The digits of a prosthetic hand are glass-filled nylon forks that turn on a hardened 3 x 14 mm dowel pin. The pin stays fixed in the fork and turns in the part between its cheeks. Under full static load it pushes on the fork with 910 N, shared by two cheeks. We don't want the nylon to take that straight from the pin.

Design the piece that sits between pin and nylon in each cheek. Measured from the fork's middle plane, a finger's cheek runs from 4.15 to 7.2 mm. One cheek of the thumb ends at 8.6 mm, the other at 6.6 mm, and there the piece may stand proud as far as 7.2 mm. Round the pin's axis the smallest fork has 5.4 mm of material.

It has to hold the pin tight for years, in sweat. There are ten in a hand, so 4,000 a year.

A 3 mm pin on 2.9 mm of nylon would press with 455 / (3 x 2.9) = 52 MPa in each cheek. A steel ring of 6 mm diameter halves that to 26 MPa. In the smallest fork it still leaves 2.3 mm of nylon, measured from the crests of its knurl.

The ring is 2.9 mm long and fits between the two faces of a full cheek, so it rubs on nothing inside and stays below the surface outside. In the shorter thumb cheek it stands proud, as allowed. It starts 4.25 mm from the middle plane, so only 2.35 mm of it lies in nylon there, and the same load would press with 455 / (6 x 2.35) = 32 MPa.

Outside it is turned to 6.04 mm, a press fit in a 6 mm hole. Left smooth, it would slacken as the nylon creeps, for 0.04 mm of press alone is too little. So a straight knurl of 0.5 mm pitch is rolled on it, with crests 0.1 mm further out, at 6.24 mm, which bite into the nylon. At the inner end, which goes in first, the crests start at 6 mm and reach their full height in 0.3 mm, so that the ring enters its hole straight. The bore is 2.99 mm, so the hardened dowel is held by steel on steel, and its grip doesn't fade as nylon creeps.

Stainless steel 303 resists sweat and cuts freely. At 4,000 a year the ring is bar work: turned, knurled, drilled, reamed and parted in one chucking.

The part in build123d (millimetres):

```python
"""Cheek insert, with a straight knurl that bites into the nylon.

Z is the pin's axis; z = 0 is the ring's inner end, 4.25 mm from the fork's middle plane.
"""

import math
from build123d import *

PIVOT_D = 3
CHEEK_INSERT_D = 6
CHEEK_INSERT_L = 2.9
PRESS = 0.04
KNURL_TEETH, KNURL_HIGH, KNURL_LEAD = 38, 0.1, 0.3  # pitch 0.5; height of the crests above the turned ring; length in which they rise


def outline(corners):
    """A face round (u, v, radius) circles, taken anticlockwise; radius 0 is a sharp corner, a negative one a hollow."""
    rings = [(Vector(c[0], c[1]), c[2] if len(c) > 2 else 0) for c in corners]
    lines = []
    for (a, ra), (b, rb) in zip(rings, rings[1:] + rings[:1]):
        out = (b - a).normalized().rotate(Axis.Z, -math.degrees(math.acos((ra - rb) / (b - a).length)))
        lines.append((a + out * ra, b + out * rb))
    edges = []
    for (a, b), (c, _) in zip(lines, lines[1:] + lines[:1]):
        edges.append(Edge.make_line(a, b))
        if (c - b).length > 1e-6:
            edges.append(Edge.make_tangent_arc(b, b - a, c))
    return Face(Wire(edges))


def knurl(r):
    """Corners of a straight knurl rolled on that radius: its crests rise as far as its grooves sink."""
    spots = [(r + KNURL_HIGH * (-1) ** k, math.pi * (k + 0.5) / KNURL_TEETH) for k in range(2 * KNURL_TEETH)]
    return [(reach * math.cos(angle), reach * math.sin(angle)) for reach, angle in spots]


def turned(profile):
    """A solid of (radius, z) corners about Z."""
    return Solid.revolve(Plane.XZ * outline(profile), 360, Axis.Z)


CHEEK_INSERT_BORE = PIVOT_D - 0.01
bore = CHEEK_INSERT_BORE
d = CHEEK_INSERT_D + PRESS
length = CHEEK_INSERT_L
hole, over = CHEEK_INSERT_D / 2, PRESS / 2 + KNURL_HIGH  # radius of the hole in the nylon, and how far the crests stand beyond it

with BuildPart() as ring:
    # The cone starts at the hole's size and passes the crests at KNURL_LEAD; beyond that the knurl alone bounds the ring
    add(turned([(bore / 2, 0), (hole, 0), (hole + 2 * over, 2 * KNURL_LEAD), (hole + 2 * over, length), (bore / 2, length)]))
    add(Solid.extrude(outline(knurl(d / 2)), (0, 0, length)), mode=Mode.INTERSECT)

result = ring.part
```
